- Job: two of these turn the drum of a wearable hoist while the drum slides along them.
- Datum: the drum's axis and the upper hub's lower face. The rods stand parallel to the axis, 16.5 mm each side of it.
- Upper hub, which brings the torque: blind seat 16 mm deep.
- Lower hub, which turns freely in a bearing: its upper face is 72 mm below the datum, with a blind seat 12 mm deep. Both hubs' seats are bored to suit the rod.
- Drum: two lined bushes 20 mm long, whose bores close to between 9.99 and 10.06 mm when fitted. Their middles travel from 12 to 51 mm below the datum.
- Load: 46 N m at stall, shared by both rods. The side pulls of two equally loaded ropes cancel; if one hook snags, 1.53 kN pulls the drum sideways. The ropes leave the drum 26 mm below the datum, wherever it is on its travel.
- Dry and dusty; no grease.
- 80 a year.

The bushes need a hard, smooth, straight surface, so the rod is cut from induction-hardened 10 mm shaft. It is ground to 9.96 mm, which leaves 0.03 to 0.10 mm in the bushes.

Each rod takes 46/(2 × 0.0165) = 1.39 kN sideways. The lower hub carries no torque but keeps the rods parallel. With the drum lowest, the moment at the upper hub is 1.39 × 51 × (1 − 51/144) = 46 N m. On a section modulus of 97 mm³ that is about 470 MPa, which suits a hardened skin and not soft bar. A snagged hook then pulls 25 mm above the bushes' middles, and so tilts the drum as well. With hubs that can tilt in their bearings, whose middles lie 25 mm above the datum and 93.5 mm below it, it adds up to 0.77 × 76 × 67.5/118.5 = 33 N m a rod beside the drum, where the torque's own bending is 25 N m. Together they make 58 N m. If the gearbox's shaft holds the upper hub square instead, the hook adds up to 0.77 × 26 = 20 N m a rod to the 46 N m at that hub. That makes 66 N m, or about 680 MPa, which the hardened skin also bears.

The length is 16 + 72 + 12 = 100 mm, so the rod fills both seats. A 0.4 mm chamfer at each end starts it into hubs and bushes. It has no flats, grooves or threads, since the seats can hold it by a press fit above and by bonding below.

The part in CadQuery (millimetres):

```python
"""Driving rod. Z is its own axis and points down; z = 0 is its upper end, 16 mm above the upper hub's lower face."""

import cadquery as cq

LEAD_IN = 0.4
RUNNING = 0.04
ROD = 10
ROD_L = 100
ROD_D = ROD - RUNNING  # pressed in, ISO 3547 bushes close to between 9.99 and 10.06

result = (
    cq.Workplane("XY")
    .circle(ROD_D / 2)
    .extrude(ROD_L)
    .faces("<Z or >Z")
    .edges()
    .chamfer(LEAD_IN)
)
```
